At each end of a tool cart's top, a crosspiece closes the frame and carries two doors' hardware; we need 2,000 a year. Measure inward from its outer face, down from its top, and sideways from its middle.

It sits in a channel-shaped panel, 439 mm wide inside. M6 screws come through the panel's face at ±135.5 mm, 27 down, and through its flanges 12 in, 14.3 and 39.7 down. No spanner reaches behind them. On an upright face 28 in, 4 mm rivets hold door stays at ±32.8 and ±194.8 mm, 11 down, and hinge rails at ±162 and ±182, 37.5 down. Each stay pulls up to 260 N.

The shut doors end 29.5 in, their undersides 2.5 mm above the top, and rest on push-in bumpers of that height, for 4.8 mm holes in 2 mm sheet. Tools lifted past reach within 42.5, at ±50 and ±150.

Three faces are wanted: one against the panel, one on top and one 28 mm in. A channel gives all three from a single sheet. I use 2 mm S235, the gauge the bumpers ask for, laser cut and folded.

The outer leg is 36 mm deep and takes the two face screws. The inner leg is 50 mm deep, to reach the lower rivets, and its ends fold back into 45 mm ears for the flange screws. The closed shape hides the backs of all six screws, so they run into clinch nuts pressed in before coating, with their threads plugged.

The doors stop short of the channel's top. In the middle, the inner leg is cut away over 48 mm and a 44 mm tongue stays flat there, reaching 40.5 mm in. It holds one bumper for each door. It ends 2 mm before the line of the lifted tools and lies between their positions. The length, 438 mm, leaves 0.5 mm a side in the panel.

The part in build123d (millimetres):

```python
"""Ledge."""

from math import sqrt
from build123d import *

LENGTH, DEPTH = 660, 442
SHEET = 1.5
TOP_T = 2
RIM = 54  # depth of the edges of tray, shelves and top
FLANGE = 28  # folded edge of a side panel
PLAY = 0.5  # all round what slides in between the panels; the coat and the bolts take it up
RELIEF = 0.5  # a corner notch runs this far past the bend
BOLT_PAIR = 25.4  # the two bolts at a corner
FACE_BOLTS = 271  # the two bolts through a panel's face
PAN_L, PAN_W = LENGTH - 2 * SHEET, DEPTH - 2 * (SHEET + PLAY)
SHELF_L = PAN_L - 2 * PLAY
CORNER_BOLTS = LENGTH - FLANGE
DOOR_L, DOOR_GAP, CORNER_R = 597, 1.5, 3
DOOR_OPEN = 105
BUMPER_HOLE = 4.8
LEDGE_X = DOOR_L / 2 + DOOR_GAP
LEDGE_W = SHELF_L / 2 - LEDGE_X
LEDGE_BACK, LEDGE_H, LEDGE_EAR_H = 36, 50, 45  # depth of outer leg, inner leg and ears
TONGUE_W, TONGUE_IN, REST_IN, REST_SPAN = 44, 40.5, 34.5, 28  # the shut doors lie on two bumpers in this tongue
TOP_NOTCH = 2 * TOP_T + RELIEF
LEAF_T = 1.5
PIN_D = 3
LEAF_HOLE_IN = 11.5
FINGER_GAP = 25  # between a rail and the shut door's skirt and top
TAB_RIVETS = (14, 34)
KNUCKLE_D = PIN_D + 2 * LEAF_T
RAIL_Y = DEPTH / 2 - FINGER_GAP
HINGE_Y, HINGE_DROP = RAIL_Y + KNUCKLE_D / 2, RIM - TOP_T - KNUCKLE_D / 2
STAY_DROP, STAY_IN, STAY_ARM = 11, 62, 80  # track below the top; stud inward of the hinge pin; arm's centres
SLIDER_L = 20
OVERRUN = 2
LUG_L = 12
STUD_SHUT = Vector(STAY_IN, HINGE_DROP - STAY_DROP)
STUD_SHIFT = STUD_SHUT.rotate(Axis.Z, DOOR_OPEN) - STUD_SHUT
STAY_TRAVEL = STAY_ARM - STUD_SHIFT.X - sqrt(STAY_ARM**2 - STUD_SHIFT.Y**2)
GUIDE_L = STAY_TRAVEL + SLIDER_L + OVERRUN
GUIDE_RIVETS = round(GUIDE_L) + 2 * LUG_L
SLIDER_Y = HINGE_Y - STAY_IN - STAY_ARM
GUIDE_Y = SLIDER_Y + (STAY_TRAVEL - OVERRUN) / 2
GUIDE_HOLES = [(s * GUIDE_Y + u * GUIDE_RIVETS / 2, -STAY_DROP) for s in (-1, 1) for u in (-1, 1)]
TAB_HOLES = [(s * (RAIL_Y - y), LEAF_HOLE_IN - HINGE_DROP) for s in (-1, 1) for y in TAB_RIVETS]
CLINCH_HOLE = 8.7
RIVET_HOLE = 4.3


def channel(width, height, t):
    """Middle line of a channel that lies on its back."""
    side = (width - t) / 2
    return [(-side, height), (-side, t / 2), (side, t / 2), (side, height)]


LEDGE_LINE = [(TOP_T / 2, -LEDGE_BACK), *[(y + LEDGE_W / 2, -z) for y, z in channel(LEDGE_W, LEDGE_H, TOP_T)[1:]]]
LEDGE_PLAN = [(x, LEDGE_W - y) for x, y in channel(PAN_W, LEDGE_W - TOP_T - RELIEF, TOP_T)]


def folded(line, t, length, plane=Plane.YZ):
    """Sheet folded along a middle line, extruded to both sides of the plane."""
    with BuildPart() as section:
        with BuildSketch(plane):
            with BuildLine():
                FilletPolyline(line, radius=1.5 * t)
            trace(line_width=t)
        extrude(amount=length / 2, both=True)
    return section.part


def through_edges(shape, t):
    """Edges that run through the sheet."""
    return shape.edges().filter_by(lambda edge: abs(edge.length - t) < 0.01)


def sheet_corners(part, t):
    """Corners of the blank, in groups from the lowest up."""
    return through_edges(part, t).group_by(Axis.Z)


# A channel whose inner leg carries rails and stays, and is folded into a bolting ear at each end
root, back = LEDGE_W - TOP_NOTCH, (Align.CENTER, Align.MIN)
with BuildPart() as ledge:
    add(folded(LEDGE_LINE, TOP_T, PAN_W))
    with BuildSketch(), Locations((0, root)), GridLocations(PAN_W, 0, 2, 1):
        Rectangle(2 * TOP_NOTCH, LEDGE_W, align=back)
    extrude(amount=-LEDGE_H, mode=Mode.SUBTRACT)
    add(folded(LEDGE_PLAN, TOP_T, LEDGE_EAR_H, Plane.XY.offset(LEDGE_EAR_H / 2 - LEDGE_H)))
    with BuildSketch(), Locations((0, root)):
        Rectangle(TONGUE_W + 2 * TOP_T, LEDGE_W, align=back)
    extrude(amount=-LEDGE_H, mode=Mode.SUBTRACT)
    corners = sheet_corners(ledge, TOP_T)
    fillet(corners[0] + corners[1], CORNER_R)
    with BuildSketch() as tongue:
        with Locations((0, root)):
            Rectangle(TONGUE_W, TONGUE_IN - root, align=back)
        fillet(tongue.vertices().group_by(Axis.Y)[-1], CORNER_R)
    extrude(amount=-TOP_T)
    with Locations((0, REST_IN)), GridLocations(REST_SPAN, 0, 2, 1):
        Hole(BUMPER_HOLE / 2)
    with Locations(Plane.XZ), Locations((0, -RIM / 2)), GridLocations(FACE_BOLTS, 0, 2, 1):
        Hole(CLINCH_HOLE / 2, TOP_T)
    with Locations(Plane.YZ), Locations(((SHELF_L - CORNER_BOLTS) / 2, -RIM / 2)), GridLocations(0, BOLT_PAIR, 1, 2):
        Hole(CLINCH_HOLE / 2)
    with Locations(Plane.XZ.offset(-LEDGE_W)), Locations(*GUIDE_HOLES, *TAB_HOLES):
        Hole(RIVET_HOLE / 2, TOP_T)

result = ledge.part
```
